While adhesive sets in a small motor, two 30 g magnet arcs have to be held against the can's wall and against stops at their far edges. The can's bore is 33.8 mm; with its front face as z = 0, the magnets are 5 mm thick, run from z = 3.5 to 38.5 and leave a 40° gap between their near edges, about 11 mm wide near the wall, in which this piece works and then stays for life. A rotor 23 mm across spins inside, a screw's tip reaches z = 3.1 in the same gap, and 50,000 motors a year are put together by hand from the open rear end.

One piece has to push two magnets apart and go in from the rear by hand. A hairpin of spring wire does both: squeeze it, slide it in, let go.

The wire is 1.2 mm, much thinner than the magnets, so the legs lie close to the can's wall and press on the outer part of the magnets' edges. That wedges the arcs outward as well as round toward their stops, and leaves the rotor well clear.

The legs stand 10 mm apart between centres and are 22 mm long, so they bear along more than half of each magnet and don't tip it. The wire is bent short of its seated shape, which makes the legs spread.

A half-round bow of 5 mm radius joins them. It is an easy bend for the wire and spreads the strain. With the bow toward the front, starting near z = 8, the spring clears the screw.

The model, in build123d:

```python
"""Magnet spring. A hairpin whose legs press the magnets on to the wall and their stops while the adhesive sets.

Drawn as seated, not as bent. Here z = 0 is the wire's centreline at the front of the bow, 8 mm behind the can's front face.
"""

from math import asin, degrees, radians, sin
from build123d import *

CAN_D = 35.8
CAN_T = 1
MAGNET_ARC = 140
BOND_LINE = 0.05
SPRING_WIRE = 1.2
SPRING_LEG = 22
SPRING_BITE = 0.03
BORE_R = CAN_D / 2 - CAN_T
SPRING_R = BORE_R - BOND_LINE - SPRING_WIRE / 2
SPRING_ANGLE = 90 - MAGNET_ARC / 2 - degrees(asin((SPRING_WIRE / 2 - SPRING_BITE) / SPRING_R))
SPRING_HALF_W = SPRING_R * sin(radians(SPRING_ANGLE))

with BuildPart() as part:
    with BuildLine() as path:
        first = Line((0, -SPRING_HALF_W, SPRING_HALF_W + SPRING_LEG), (0, -SPRING_HALF_W, SPRING_HALF_W))
        bow = ThreePointArc(first @ 1, (0, 0, 0), (0, SPRING_HALF_W, SPRING_HALF_W))
        Line(bow @ 1, bow @ 1 + (0, 0, SPRING_LEG))
    with BuildSketch(Plane(first @ 0, z_dir=(0, 0, -1))):
        Circle(SPRING_WIRE / 2)
    sweep(path=path.line)

result = part.part
```
